The gears and belts in each side of a robot need a lid against stray 140 g balls and fingers. Measure x from the side's middle, y inward from the outer rail's outer face and z from the floor. The outer rail has M4 threads at x = ±100 and ±300, z = 197; the inner rail, at y = 103 to 109, has its top edge at z = 238.5 over the middle 520 mm, and beyond that it falls at 25 degrees to x = ±345. A post and two dampers rise within x = ±72, from y = 65 inward, and a bumper outside reaches up to z = 187.5. Each sloping end also carries two light guard posts with M5 screws, at x = ±287 and y = 20.5 and 80.5. Two covers are needed a year.

One sheet follows the rails: a flat top, two ends sloping at 25 degrees, and a skirt down the outside. It rests on the inner rail, and four screws hold it through the skirt.

I choose 1.5 mm 5052, which takes bends with a 1.5 mm inside radius. It is cut by laser, bent three times and then drilled. The fold to the skirt runs only along the flat top. At the ends the top and skirt are separate, so the ends can slope without a seam.

The skirt is 50 mm deep and ends at z = 188.5, just above the bumper. An open notch, 160 mm long, starts 60.5 mm in from the rail's face and clears the dampers by about 4 mm. But on its own it lets fingers in: beside the dampers it is open for 42 mm, out to the inner rail, and a drive pinion turns about 50 mm from its edge. So the top has two 6.1 mm holes for M4 rivet nuts, at x = ±70 and y = 51, to hold a 2 mm polycarbonate plate over the notch. The plate is a piece of its own, and I ask the dampers' designer for one per cover: 180 by 60 mm, from y = 42 to 102, with 4.5 mm holes for its two screws and 26 mm holes for the dampers, 26 and 60 mm from the middle toward the robot's front at y = 77, and slipped over them before they are pinned. It ends 1 mm short of the inner rail. The robot must not be driven without it. The sheet is too thin for M5 threads, so the guard posts get 7.1 mm holes for rivet nuts.

The part in CadQuery (millimetres):

```python
"""Drive cover. Top with sloping ends and an outer skirt; y runs inward from the skirt's face, z up from the top's underside."""

from math import cos, radians, sin, tan
import cadquery as cq

PLATE = 6
CLEAR = {3: 3.4, 4: 4.5, 5: 5.5, 6: 6.6}
RIVET_NUT = {4: (6.1, 10), 5: (7.1, 11), 6: (9.1, 13)}
RAIL_OUT = 375
HALF_WIDTH = RAIL_OUT + PLATE
COVER_Z = 238.5
COVER_T, COVER_FLAT, COVER_END, COVER_SLOPE, COVER_W, COVER_SKIRT, COVER_NOTCH = 1.5, 265, 345, 25, 148, 50, (80, 62)
COVER_BOLTS = [(x, 197) for x in (-300, -100, 100, 300)]
NOTCH_PLATE_BOLTS = [(x, 52.5) for x in (-70, 70)]  # for the plate that closes the notch round the dampers
SLOPE = 25
ARM_FOOT = (-347, 287)
GUARD_IN = 280
GUARD_Y = (GUARD_IN + HALF_WIDTH) / 2
GUARD_FEET = [(30, -30), (30, 30)]


def mirrored(half):
    """A whole outline from its +x half."""
    return half + [(-x, y) for x, y in half[::-1] if x]


def on_arm(points, end=-1):
    """Points given along and across an arm, as x and z; an arm is the robot's tube above each sloping end, parallel to it."""
    c, s = cos(radians(SLOPE)), sin(radians(SLOPE))
    return [(-end * (ARM_FOOT[0] + u * c - v * s), ARM_FOOT[1] + u * s + v * c) for u, v in points]


COVER_ACROSS = (COVER_Z + COVER_T / 2 - ARM_FOOT[1]) * cos(radians(SLOPE)) + (COVER_FLAT + ARM_FOOT[0]) * sin(radians(SLOPE)) + COVER_T / 2  # the drive cover's sloping face, across an arm

t, fall = COVER_T, (COVER_END - COVER_FLAT) * tan(radians(COVER_SLOPE))
dx, dz = t / 2 * sin(radians(COVER_SLOPE)), t / 2 * cos(radians(COVER_SLOPE))
bend = t / 2 * tan(radians(COVER_SLOPE / 2))

top = (
    cq.Workplane("XZ")
    .workplane(offset=-4 * t)
    .polyline(mirrored([
        (COVER_FLAT - bend, 0),
        (COVER_END - dx, t / 2 - fall - dz),
        (COVER_END + dx, t / 2 - fall + dz),
        (COVER_FLAT + bend, t),
    ]))
    .close()
    .extrude(-(COVER_W - 4 * t))
    .edges("|Y").edges(">>Z[-2]").fillet(t)
    .edges("|Y").edges(">Z").fillet(2 * t)
)
fold = (
    cq.Workplane("YZ")
    .moveTo(4 * t, 0)
    .lineTo(4 * t, t)
    .lineTo(2 * t, t)
    .tangentArcPoint((0, -t), relative=False)
    .lineTo(0, -2 * t)
    .lineTo(t, -2 * t)
    .lineTo(t, -t)
    .tangentArcPoint((2 * t, 0), relative=False)
    .close()
    .extrude(COVER_FLAT - 5, both=True)
)
skirt = (
    cq.Workplane("XZ")
    .polyline(mirrored([(COVER_END, -COVER_SKIRT), (COVER_END, -t - fall), (COVER_FLAT - 5, -2 * t)]))
    .close()
    .extrude(-t)
)
notch = cq.Workplane("XY", origin=(-COVER_NOTCH[0], COVER_NOTCH[1], -t)).box(
    2 * COVER_NOTCH[0], COVER_W - COVER_NOTCH[1], 3 * t, centered=False
)
notch_plate_holes = (
    cq.Workplane("XY", origin=(0, 0, t))
    .pushPoints(NOTCH_PLATE_BOLTS)
    .circle(RIVET_NUT[4][0] / 2)
    .extrude(-t)
)
bolt_holes = (
    cq.Workplane("XZ")
    .pushPoints([(x, z - COVER_Z) for x, z in COVER_BOLTS])
    .circle(CLEAR[4] / 2)
    .extrude(-t)
)

cover = top.union(fold).union(skirt).cut(notch).cut(notch_plate_holes).cut(bolt_holes)
for end in (-1, 1):
    normal = (end * sin(radians(SLOPE)), 0, cos(radians(SLOPE)))
    for u, y in GUARD_FEET:
        x, z = on_arm([(u, COVER_ACROSS + 1)], end)[0]
        foot = cq.Plane(origin=(x, HALF_WIDTH + t - GUARD_Y - y, z - COVER_Z), xDir=(0, 1, 0), normal=normal)
        cover = cover.cut(cq.Workplane(foot).circle(RIVET_NUT[5][0] / 2).extrude(-(t + 2)))

result = cover
```
